- Second filter stage of a pool robot: catches part of the dust that has passed a 180 micron mesh.
- Datum: foot of one bay in the filter cage, on its centre line.
- A bay lies between two upright ribs, 44 mm from centre to centre. The ribs are 3.6 mm thick at the foot and 1.2 mm at 142 mm up.
- Behind is a slotted wall, to which the pad is glued. In front, 5 mm away, are the bars of the dirt basket, which frame two windows, one above the other, each 38 mm wide and 62 mm high. With the 6 mm bar between them they reach from 6.5 to 136.5 mm up.
- Water flows from basket to wall with 0.05 bar at most, and must not slip round the edges.
- Rinsed with a hose; chlorine and salt.
- Twelve bays a robot: 360,000 a year.

At 360,000 a year the piece should be one stroke of a cutting rule and nothing more. Reticulated foam suits that. It is open right through, so it rinses clean and costs little pressure, and at 60 pores an inch it catches dust in its depth. The pores themselves are about 0.4 mm wide, so how much it keeps has to be tested. The foam must be polyether polyurethane, since the polyester kind, common in filters, breaks down in water. Chlorine wears polyether too, so its life has to be tested as well.

The outline follows the tapered ribs: 40.4 mm wide at the foot, 42.8 mm at the top, 142 mm high. That fills the bay from rib to rib.

The sheet is 6 mm thick for a gap of 5. The basket's bars overlap the pad by more than 1 mm at each side and more than 5 mm at each end, and squeeze it there by 1 mm. So the edges are shut without a frame or a seal, while the middle stays loose in front of the windows.

The part in CadQuery (millimetres):

```python
"""Fine filter. The second level: a pad of reticulated foam, 60 pores an inch, behind each column of the basket's windows. The basket's bars squeeze its edges tight. Drawn lying flat: y runs up the bay from its foot, z from the basket toward the slotted wall."""

import cadquery as cq

PANE = (38, 62)
PANE_BAR = 6
FOAM_T = 6
FOAM_H = 142
FRAME_RIB = (3.6, 1.2)


def pad_outline():
    foot, top = ((PANE[0] + PANE_BAR - rib) / 2 for rib in FRAME_RIB)
    return [(-foot, 0), (foot, 0), (top, FOAM_H), (-top, FOAM_H)]


result = cq.Workplane("XY").polyline(pad_outline()).close().extrude(FOAM_T)
```
